Inside the 22 mm ball at the tip of a lamp's arm, a turning piece has to carry the shade's stem, pass a 6 mm sleeved lead from the arm above into that stem, and be clamped from the front. Measured from the ball's centre, its 15 mm cross bore is open at the back and ends 6 mm forward at a wall 2 mm thick with a 7.6 mm hole, chamfered 0.5 mm on the bore's side; outside the wall follow a 1.5 mm washer with a 7.7 by 5.23 mm slot that must turn with the piece, a 0.5 mm spring washer and a key tapped M5, 8 mm deep. The stem, 10 mm across, points square to the bore with its end 2 mm from the centre and swings from 32 degrees one way to 60 the other; the clamp must hold 0.6 N m with 1 N m on the key, in 12,000 lamps a year.

A bolt through the middle would cut off the lead, so the clamp pulls from one end only. A drum of 14.9 mm fills the bore, and its front face is drawn against the wall by an M5 stud. With 1 N m on the key the pull is about 1 kN, or 98 MPa in the 3.6 mm thread relief; the key's twist adds to that, still within mild steel's 235.

Behind the stud a 7.5 mm shank passes the wall. Two flats, 5.2 mm apart, drive the washer with 0.03 mm of play. The shank ends 0.3 mm inside the washer, so the key clamps the washer and not the shank.

An 8 mm window, open upwards from just below the centre, lets the lead in at every angle. From the other side a 10.1 mm socket seats the stem on the metal left beside the window.

It is turned and milled from unleaded steel, since the stem is brazed in, then plated.

The part in FreeCAD (millimetres):

```python
"""Swivel drum. The stud points up z, the stem's hole along -y, the cord's window along +y."""

import FreeCAD as App
import Part
from FreeCAD import Vector

RELIEF_W = 1.8
LEAD = 0.7
EDGE = 0.5  # radius of turned corners
SWIVEL_FRONT = 8
DRUM_D = 15
DRUM_FACE = 6
DRUM_PLAY = 0.1
STEM_SOCKET = 10.1
STEM_TIP = 2
PIVOT_D = 5
PIVOT_PITCH = 0.8
WINDOW_W = 8
WINDOW_AT = 2.5
SHANK_D = 7.5
SHANK_FLATS = 5.2
WASHER_T = 1.5
WAVE_T = 0.5  # DIN 137 washers, pressed flat
KEY_TAPPED = 8
KEY_Y = SWIVEL_FRONT + WASHER_T + WAVE_T
PIVOT_END = KEY_Y + KEY_TAPPED - 1.5 * PIVOT_PITCH
FLATS_Y, SHANK_END = SWIVEL_FRONT - 0.5, SWIVEL_FRONT + WASHER_T - 0.3  # the shank ends inside the washer, so that the key clamps


def spigot(d, length, z=0):
    """Corners of a threaded spigot with its relief, from the shoulder at z to the tip."""
    r, root = d / 2, d / 2 - LEAD
    return [(root, z), (root, z + RELIEF_W), (r, z + RELIEF_W + LEAD), (r, z + length - LEAD), (root, z + length)]


def circles(shape):
    return [edge for edge in shape.Edges if isinstance(edge.Curve, Part.Circle)]


def drum_blank():
    r, shank = (DRUM_D - DRUM_PLAY) / 2, SHANK_D / 2

    def turned_corner(edge):
        """The drum's face, inside and out, and the foot of the spigot."""
        z = edge.Curve.Center.z
        return abs(z - DRUM_FACE) < 0.01 or (abs(z - SHANK_END) < 0.01 and edge.Curve.Radius < PIVOT_D / 2)

    corners = [(0, -SWIVEL_FRONT), (r, -SWIVEL_FRONT), (r, DRUM_FACE), (shank, DRUM_FACE), (shank, SHANK_END),
               *spigot(PIVOT_D, PIVOT_END - SHANK_END, SHANK_END), (0, PIVOT_END)]
    profile = Part.makePolygon([Vector(x, 0, z) for x, z in corners + corners[:1]])
    blank = Part.Face(profile).revolve(Vector(0, 0, 0), Vector(0, 0, 1), 360)
    blank = blank.makeFillet(1, [e for e in circles(blank) if abs(e.Curve.Center.z + SWIVEL_FRONT) < 0.01])
    return blank.makeFillet(EDGE, [e for e in circles(blank) if turned_corner(e)])


flats = [
    Part.makeBox(SHANK_D, SHANK_D, SHANK_D,
                 Vector(-SHANK_D / 2, side * (SHANK_FLATS + SHANK_D) / 2 - SHANK_D / 2, FLATS_Y))
    for side in (-1, 1)
]
window = Part.makeBox(DRUM_D, DRUM_D, WINDOW_W, Vector(-DRUM_D / 2, -WINDOW_AT, -WINDOW_W / 2))
socket = Part.makeCylinder(STEM_SOCKET / 2, DRUM_D / 2 - STEM_TIP, Vector(0, -DRUM_D / 2, 0), Vector(0, 1, 0))

result = drum_blank().cut(flats).cut(window).cut(socket)
Part.show(result)
```
